A desk robot's power switch sits inside its base, and a finger has to work it from outside. This part links the two.

Datum: middle of the switch body, on the board's surface; y points outward.

- Switch: body 2.6 mm deep. Its knob is 1.3 wide, reaches to y 2.85, lies between heights 0.3 and 1.2, and travels 0.75 each way.
- Solder lugs beside the body: stay beyond y 1.7 there.
- Base wall: from y 3.4 to 7.3, with a slot 6.5 wide and 2.0 high above the board. The base's top and bottom meet at this slot, and the part is laid in before they are joined.
- A roof at height 2.0 holds the part down.
- It must not fall out, and must slide without grease.
- Fingertip use, indoors; 60,000 a year.

It slides on a board and in a plastic slot without grease, so I use acetal. The outline is nearly flat and moulds without slides.

The body is 4.4 mm wide: with 1.5 mm of travel it fills 5.9 of the slot's 6.5. At 1.8 mm thick it keeps 0.2 under the roof. A notch 1.5 mm wide forks over the 1.3 mm knob.

A flange 9.2 mm long and 0.8 thick lies behind the wall, from y 2.1 to 2.9, at rest 0.4 beyond the lugs' limit. At the end of travel it still overlaps the slot by 0.6 mm on its short side, so the slider can't be pulled out. The gate goes on this flange, out of sight.

It needs that 0.4 mm. A fingertip can press the slider in by 0.15 before its back meets the switch, and a push from the side tilts it, which brings an end of the flange in by up to about 0.35 in all. That leaves about 0.05. A flange 1.1 thick, with its back at y 1.8, would pass the limit by about 0.25 and rub on the lugs.

Outside, a pad of 6 x 3 mm with three small ribs gives the fingertip a hold. It starts 0.2 mm off the wall.

CAD program (CadQuery, mm):

```python
"""Switch slider. Forks over the switch's knob. Its flange lies behind the base's wall, its ribbed pad stands out from the base's rim."""

import cadquery as cq

PLAY = 0.1
BASE_R = 54
SWITCH_R = 46.7
SWITCH_SIZE = (6.7, 2.6, 1.5)
KNOB_W = 1.3
KNOB_OUT = 1.55
SLIDER_W, SLIDER_T, SLIDER_FLANGE, SLIDER_FLANGE_Y = 4.4, 1.8, (9.2, 0.8), 2.1  # the flange clears the switch's solder lugs, even when the slider is pressed in and tilted
THUMB_PAD, THUMB_RIB, THUMB_PITCH = (6, 1.1, 3), 0.8, 2

back, rim = SWITCH_SIZE[1] / 2 + 0.15, BASE_R + 0.2 - SWITCH_R
ON_BACK = (True, False, False)

flange = cq.Workplane(origin=(0, SLIDER_FLANGE_Y, 0)).box(*SLIDER_FLANGE, SLIDER_T, centered=ON_BACK)
knob = cq.Workplane(origin=(0, back, 0)).box(KNOB_W + 0.2, KNOB_OUT + PLAY, SLIDER_T, centered=ON_BACK)
slider = (
    cq.Workplane(origin=(0, back, 0))
    .box(SLIDER_W, rim - back, SLIDER_T, centered=ON_BACK)
    .union(flange)
    .cut(knob)
)

pad = cq.Workplane(origin=(0, rim, 0)).box(*THUMB_PAD, centered=ON_BACK).edges("|Z").fillet(0.3)
ribs = (
    cq.Workplane(origin=(0, rim + THUMB_PAD[1], 0))
    .rarray(THUMB_PITCH, 1, 3, 1)
    .circle(THUMB_RIB / 2)
    .extrude(THUMB_PAD[2])
)

result = slider.union(pad.union(ribs))
```
